Inside a drone's rotor motor, this fixed part holds the stator and both shaft bearings. Heights count from the mount's face below it: the stator, 60 mm in bore and 28 mm tall, starts at 10 mm, and its coils begin at 66 mm diameter. The bearings, 32 mm outside and 9 mm high, stand at 0 to 9 and 33 to 42 mm; a wave washer under the upper one, 1.6 mm high in place, must push it up with 50 N, and a 19 mm spacer turns between them. Four M5 screws on a 48 mm circle come down from above into the mount, and cooling air enters between them at radius 20 to 27. The turning bell leaves 48.5 mm of height, screw heads included. The rotor lifts with 177 N and turns with up to 8 N m. We need 12,000 a year.

Air has to pass the whole height between the screws, which makes the cross-section the same from end to end: a hub, a rim and four passages. At 12,000 a year an extrusion gives those passages for nothing, where a solid bar would need deep milling. 6061-T6 also carries heat from the stator into the air.

The piece is 42 mm tall. Turning adds the seats. A 63 mm foot, 10 mm high, stops the stator and stays inside its coils. Above it the rim is 59.94 mm, leaving a thin gap for adhesive; 8 N m over the bond is only 8,000 / (30 x 5,278) = 0.05 MPa.

Lift enters by the lower bearing, so that ring is pressed into a 31.98 mm seat under a solid shoulder. The upper seat is 32.02 mm and 10.6 mm deep, so its ring can slide on the wave washer. Between them a 26 mm bore clears the spacer.

The part in build123d (millimetres):

```python
"""Stator carrier. The mount's face, from which heights are counted, lies at z = 26."""

import math
from build123d import *

def tan(degrees):
    return math.tan(math.radians(degrees))


def polar(radius, degrees):
    return radius * math.cos(math.radians(degrees)), radius * math.sin(math.radians(degrees))


def circle_of(diameter, count, start=45):
    return [polar(diameter / 2, start + k * 360 / count) for k in range(count)]


DRAFT = 1
CLEAR = {2.5: 2.9, 3: 3.4, 4: 4.5, 5: 5.5, 6: 6.6}  # ISO 273 medium clearance holes
HOOD_TOP = 26
MOTOR_SCREWS = circle_of(48, 4)
BEARING = (15, 32, 9)
LOWER_SEAT_D = 31.98
UPPER_SEAT_D = 32.02
CARRIER_D, CARRIER_WAY, CARRIER_TOP, UPPER_SEAT = 63, 26, 68, 59
PRELOAD_H = 1.6  # the wave washer, 3 high when free, lifts the upper outer ring with 50 N through the balls of both bearings
CARRIER_POCKET = 19.5, 27.5, 27  # inner and outer radius, half angle
STATOR_BORE = 60
STATOR_Z = 36
GLUE_GAP = 0.06


def outline(points):
    """A face with these corners; a third number rounds that corner."""
    with BuildSketch() as face:
        turn = sum(p[0] * q[1] - q[0] * p[1] for p, q in zip(points, [*points[1:], points[0]]))
        Polygon(*[p[:2] for p in (points if turn > 0 else points[::-1])], align=None)
        for x, y, radius in (p for p in points if len(p) > 2):
            fillet(face.vertices().sort_by_distance((x, y, 0))[0], radius)
    return face.sketch


def turned(profile, at=Plane.XY):
    """A solid of revolution about z through the corners (radius, z)."""
    with BuildPart() as part:
        with BuildSketch(Plane.XZ):
            add(outline(profile))
        revolve(axis=Axis.Z)
    return part.part.moved(at.location)


def peg(diameter, root, tip, draft=DRAFT, at=Plane.XY):
    """A round boss or core pin along z that narrows from root to tip."""
    return turned([(0, root), (diameter / 2, root), (diameter / 2 - abs(tip - root) * tan(draft), tip), (0, tip)], at)


def rod(diameter, start, end, at=Plane.XY):
    return peg(diameter, start, end, 0, at)


def sector(inner, outer, half):
    """An air passage between two radii, so many degrees to each side of x."""
    with BuildSketch() as passage:
        Circle(outer)
        Circle(inner, mode=Mode.SUBTRACT)
        add(outline([(0, 0), polar(2 * outer, -half), polar(2 * outer, half)]), mode=Mode.INTERSECT)
        fillet(passage.vertices().filter_by(lambda v: abs(v.Y) > 1), 2)
    return passage.sketch


def carrier_pockets():
    """The four air passages of the stator carrier's section."""
    with BuildSketch() as pockets:
        with PolarLocations(0, 4):
            add(sector(*CARRIER_POCKET))
    return pockets.sketch


low, high, way, rim = LOWER_SEAT_D / 2, UPPER_SEAT_D / 2, CARRIER_WAY / 2, (STATOR_BORE - GLUE_GAP) / 2
roof, floor = HOOD_TOP + BEARING[2], UPPER_SEAT - PRELOAD_H
with BuildPart() as carrier:
    add(turned([(low + 0.5, HOOD_TOP), (CARRIER_D / 2, HOOD_TOP), (CARRIER_D / 2, STATOR_Z), (rim, STATOR_Z), (rim, CARRIER_TOP - 0.5), (rim - 0.5, CARRIER_TOP),
                (high + 0.5, CARRIER_TOP), (high, CARRIER_TOP - 0.5), (high, floor), (way, floor), (way, roof), (low, roof), (low, HOOD_TOP + 0.5)]))
    extrude(carrier_pockets(), CARRIER_TOP, mode=Mode.SUBTRACT)
    with Locations(*MOTOR_SCREWS):
        add(rod(CLEAR[5], HOOD_TOP, CARRIER_TOP), mode=Mode.SUBTRACT)

result = carrier.part
```
